Two parallel rock shafts, 264 mm apart, must turn by exactly the same angle, because together they keep a lifting deck level. This part ties a lever on one shaft to an equal lever on the other. There is one near each end of the shafts, so 800 a year.

From the first lever pin as datum, the second is 264 mm away, parallel to it. Both pins are 8 mm. Each runs in a pressed-in plastic bush, 10 mm outside, 4.5 mm long under a 15 mm flange.

The load is a pull of 1,040 N in all. Play may put all of it on one part. It moves about 9.5 mm to and fro at each stroke without turning. Dry, dusty air.

The load is a straight pull, so a flat bar is the natural shape. I cut it by laser from 5 mm S235 and zinc plate it; 5 mm gives the bush its full 4.5 mm of seat.

What matters most is the distance between the holes. Any error turns one shaft ahead of the other and tilts the deck, so both 10 mm bush seats are reamed in a jig at 264 mm.

The ends are 20 mm across, wider than the bush's 15 mm flange. Beside the hole that leaves 10 × 5 = 50 mm² of steel, and 1,040 N gives 21 MPa even if one bar pulls alone. Between the ends 14 mm of width is enough, at 15 MPa. Radii of 10 mm join the bar to its eyes.

CAD program (CadQuery, mm):

```python
"""Link bar."""

import cadquery as cq

LINK_T = 5
SHAFT_YS = (-151, 113)
TIP_D = 18
BUSH_OD = 10
LINK_WIDTH = 14
LINK_LENGTH = SHAFT_YS[1] - SHAFT_YS[0]


def make_link_bar():
    ends = [(0, 0), (LINK_LENGTH, 0)]
    bar = (
        cq.Workplane("XY")
        .center(LINK_LENGTH / 2, 0)
        .rect(LINK_LENGTH, LINK_WIDTH)
        .extrude(LINK_T)
    )
    tips = cq.Workplane("XY").pushPoints(ends).circle(TIP_D / 2 + 1).extrude(LINK_T)
    return (
        bar.union(tips)
        .edges("|Z")
        .filter(lambda e: abs(abs(e.Center().y) - LINK_WIDTH / 2) < 0.01)
        .fillet(10)
        .faces(">Z")
        .workplane(origin=(0, 0, 0))
        .pushPoints(ends)
        .hole(BUSH_OD)
    )


result = make_link_bar()
```
